This cap closes the lower end of a tubular filter element, 10,000 times a year, and seals the ends of its layers, which lie between a support tube of 57 mm bore and another 63.8 mm across the outside. Air inside the element pushes outward with up to 350 mbar, about 100 N on the cap, in oily water mist at 5 to 55 °C. A bowl slides up over the element from below, and its bore is just under 85 mm across at the pack's end; the cap must keep the element steady in it, while air and drops pass between them.

Sealing several layers at once is easiest in a trough of resin, so the cap is a round dish with a ring-shaped trough, 6 mm wide and 8 mm deep. The tubes stand in it with room on both sides for the resin to wet them.

PA6-GF30 stands the oil and warmth and is injection moulded in one piece, with walls of 1.6 to 2.5 mm, fins up to 3 mm thick, and draft. The 2.5 mm floor bends little: 1.24 × 0.035 × (26.5 / 2.5)² gives about 5 MPa.

Three thin fins reach 83 mm across, which leaves about 1 mm a side in the bowl. A full disc of that size would block the ring; fins leave it open. They narrow toward the underside, so the bowl's rim finds its way over them.

The model, in OpenSCAD:

```openscad
// Bottom cap.

$fn = 96;

DRAFT = 1;
CAP_R = 34.5;
CAP_T = 2.5;
CAP_WALL = 2;
CAP_RIM_H = 8;
CAP_FILLET = 0.5;
TROUGH_R = 26.5;
LUGS = 3;
LUG_W = 3;
FIN_R = 41.5;

EDGE_FILLET = 1;
ARC_STEPS = 6;

TROUGH = [
    [CAP_R - CAP_WALL + 0.2, CAP_RIM_H],
    [CAP_R - CAP_WALL, 0],
    [TROUGH_R, 0],
    [TROUGH_R - 0.2, CAP_RIM_H]
];
CAP_RIM = concat(
    [[CAP_R + 0.2, CAP_RIM_H]],
    TROUGH,
    [[TROUGH_R - CAP_WALL + 0.2, CAP_RIM_H], [TROUGH_R - CAP_WALL, 0]]
);

function unit(v) = v / norm(v);

// Arc of radius r that rounds corner p between its neighbours a and b
function arc(a, p, b, r) =
    let (
        u = unit(a - p),
        v = unit(b - p),
        half = acos(u * v) / 2,
        centre = p + unit(u + v) * r / sin(half),
        start = p + u * r / tan(half) - centre,
        from = atan2(start[1], start[0]),
        sweep = -sign(cross(u, v)) * (180 - 2 * half)
    )
    [for (i = [0 : ARC_STEPS])
        let (t = from + sweep * i / ARC_STEPS)
        centre + r * [cos(t), sin(t)]];

// Outline with each corner rounded by its own radius, 0 for a sharp one
function rounded(outline, radii) =
    let (n = len(outline))
    [for (i = [0 : n - 1])
        each radii[i] == 0
            ? [outline[i]]
            : arc(outline[(i + n - 1) % n], outline[i], outline[(i + 1) % n], radii[i])];

// Revolves corners (radius, height) about the Z axis.
module turned(outline) {
    rotate_extrude($fn = 180)
        polygon(outline);
}

// Radial blade on a cap's rim, with these corners (radius, height).
module cap_fin(outline) {
    top = LUG_W / 2;
    bottom = top - (CAP_RIM_H + CAP_T) * tan(DRAFT);
    intersection() {
        rotate([90, 0, 90])
            linear_extrude(CAP_R * 1.5)
                polygon([[-bottom, -CAP_T], [bottom, -CAP_T], [top, CAP_RIM_H], [-top, CAP_RIM_H]]);
        turned(concat(
            [[CAP_R - CAP_WALL / 2, CAP_RIM_H], [CAP_R - CAP_WALL / 2, outline[0][1]]],
            outline
        ));
    }
}

module cap() {
    outline = concat([[0, -CAP_T], [CAP_R, -CAP_T]], CAP_RIM, [[0, 0]]);
    // Corners at the foot of the rim walls
    foot = [for (p = CAP_RIM) p[1] == 0 ? CAP_FILLET : 0];
    turned(rounded(outline, concat([0, EDGE_FILLET], foot, [0])));
}

union() {
    cap();
    // Three fins steady the cartridge in the bowl
    for (i = [0 : LUGS - 1])
        rotate([0, 0, i * 360 / LUGS])
            cap_fin([[FIN_R - 3, 0], [FIN_R, CAP_RIM_H]]);
}
```
